Close the housing of a code reader on a lift carriage, so that a fitter can open it with one small key. The housing is a steel tray, 140 mm high and 60 mm deep, open at the rear, and with a 6 mm slot along the top and the bottom of its outer end wall, which stops 2 mm short of the opening. It stands 227.5 mm out from the end of a steel beam, whose rear face is flush with the opening. Heights below are from the lower edge, which both share. The tray's outer end has two M3 threads 10 mm in front of the opening, at 20 and 115 mm. The beam's rear face has two more at the same heights, 7 mm inward from its end. The cover must keep dust and fingers out, carries no load, and may add no more than 4 mm to the tray's length, screw heads included. 200 a year.

The threads lie on two faces at right angles, so the lid is an L: a rear face, and a short leg that wraps the tray's outer end. It carries nothing, and 1.5 mm DC01 sheet is enough; it also adds only 1.5 mm to the length. The piece is laser-cut and bent once.

The rear face is 243 mm long. It covers the opening and laps 14 mm onto the beam, which puts its two screws 7 mm from the edge. The end leg is 56 mm deep, a little short of the tray's front, so that it doesn't stand proud there. Both are the tray's full 140 mm in height.

Four 3.4 mm holes clear the M3 screws, at 20 and 115 mm. With screws on both faces, neither leg can spring open.

The sheet alone would keep fingers out but not dust: the tray's two 6 mm slots lie open above and below the end leg, and bare sheet doesn't seal along the rim. So the lid is bedded in non-setting sealant, which fills both slots and runs in a thin bead round the rim and down the beam. On the edge of the end wall, which stops 2 mm short of the rear face, the bead is laid 3 mm high, and the lid squeezes it by 1 mm. The sealant stays soft, so the lid still comes off with the key; the fitter makes good any torn sealant before it goes back on.

The model, in build123d:

```python
"""Reader lid, bedded in non-setting sealant. About its outer corner, 55 mm above its lower edge; x points to the tray's front, y to the beam."""

from build123d import *

FORK_Y = 385
FORK_WIDTH = 180
FORK_DEPTH = 55
FORK_T = 6
HEEL_X = 130
BAR_T = 15
BAR_Y = FORK_WIDTH / 2 - FORK_T - BAR_T / 2
BEAM_REAR = 70
BEAM_TOP = 85
BEAM_T = 12
BEAM_HALF = FORK_Y + BAR_Y + BAR_T / 2 + BEAM_T
READER_END = 710
LID_T = 1.5
LID_SCREW_X, LID_SCREW_Y, LID_SCREW_Z = BEAM_REAR + 10, 7 - BEAM_HALF, (-35, 60)
CLEAR = {3: 3.4, 4: 4.5, 5: 5.5, 6: 6.6, 8: 9, 10: 11, 12: 13.5, 16: 17}
X, Y, Z = Vector(1, 0, 0), Vector(0, 1, 0), Vector(0, 0, 1)
UP = (Align.CENTER, Align.CENTER, Align.MIN)
CUT = Mode.SUBTRACT


def holes(d, places, way, depth):
    with Locations(*[Plane(at, z_dir=way) for at in places]):
        Cylinder(d / 2, depth, align=UP, mode=CUT)


def rect(u, v, mode=Mode.ADD, radius=0):
    """A rectangle between two values on each axis of the sketch."""
    with Locations((sum(u) / 2, sum(v) / 2)):
        size = abs(u[1] - u[0]), abs(v[1] - v[0])
        RectangleRounded(*size, radius, mode=mode) if radius else Rectangle(*size, mode=mode)


def angle_section(plane, first, second, t, radius):
    """A bent L with its outer corner at the origin, and its legs along +u and +v."""
    reach = 2 * (first + second)
    with BuildSketch(plane) as section:
        rect((0, reach), (0, reach), radius=radius + t)
        rect((t, reach), (t, reach), CUT, radius)
        rect((0, first), (0, second), Mode.INTERSECT)
    return section.sketch


with BuildPart() as lid:
    extrude(angle_section(Plane.XY.offset(-FORK_DEPTH), HEEL_X - BEAM_REAR - 4, READER_END + LID_SCREW_Y + 7, LID_T, LID_T), BEAM_TOP + FORK_DEPTH, dir=Z)
    holes(CLEAR[3], [(LID_SCREW_X - BEAM_REAR + LID_T, 0, z) for z in LID_SCREW_Z], Y, LID_T)
    holes(CLEAR[3], [(0, READER_END + LID_SCREW_Y, z) for z in LID_SCREW_Z], X, LID_T)

result = lid.part
```
